- The owner lifts the dust bin out of a robot cleaner by this handle, then carries it to the waste bin.
- Bin: 184 mm wide, 70 mm deep, 54 mm high. Full, it weighs about 0.45 kg; allow 15 N for a snatch.
- Datum: middle of the bin's base. The handle turns on two 2 × 8 mm steel pins, which run free in the bin's ends, 50.5 mm up.
- At rest it lies level round the bin's front, below the lid's ribs at 54.3 mm. It swings up by 90 degrees.
- On each end of the bin is a fixed block, 3 to 7 mm ahead of the pins and 3 to 6 mm below them, that can stop it both ways.
- Opening in the robot: 193 mm wide, and 53 mm ahead of the pins.
- It should be easy to spot under the lid. One each in 150,000 robots a year.

A bail round the front of the bin uses room that is free anyway, and puts the lift above the bin's middle, so it hangs level.

The arms are 3 mm thick and 6 mm high, with 0.3 mm of play beside the bin, which makes 190.6 mm overall. The grip bar is 7 mm deep and leaves 3 mm to the bin's front. For a 15 N snatch on its middle, the bar sees 15 × 188 / 4 = 705 N mm on 6 × 7² / 6 = 49 mm³, or 14 MPa. ABS takes that, and in white it stands out.

Each arm runs on 6 mm past its pin. At rest the arm lies on the bin's block. Swung up, this tail comes against the same block's rear face, so one block gives both stops.

The pins are pressed into 1.98 mm holes. The mould parts at mid height, with a side core for each hole.

CAD program (CadQuery, mm):

```python
"""Bin handle, lying at rest. The origin is midway between the pins, on their axis, 50.5 above the middle of the bin's base; the front is toward -y."""

import cadquery as cq

LIGHT_PRESS = 0.02
LEAD_IN = 0.3
BIN_X = 92
HANDLE_X = BIN_X + 0.3
HANDLE_L = 45
HANDLE_T = 3
HANDLE_H = 6
HANDLE_BAR = 7
BIN_PIN = (2, 8)

x = HANDLE_X

frame = (
    cq.Workplane("XY", origin=(0, -HANDLE_L, 0))
    .box(2 * (x + HANDLE_T), HANDLE_L + 6, HANDLE_H, centered=(True, False, True))
    .edges("|Z and <Y")
    .fillet(9)
)
opening = (
    cq.Workplane("XY", origin=(0, HANDLE_BAR - HANDLE_L, 0))
    .box(2 * x, HANDLE_L - HANDLE_BAR + 6, HANDLE_H, centered=(True, False, True))
    .edges("|Z and <Y")
    .fillet(5)
)
pins = cq.Workplane("YZ").circle((BIN_PIN[0] - LIGHT_PRESS) / 2).extrude(x + 2 * HANDLE_T, both=True)

result = (
    frame.cut(opening)
    .cut(pins)
    .faces("<X or >X")
    .edges("%CIRCLE")
    .chamfer(LEAD_IN)
)
```
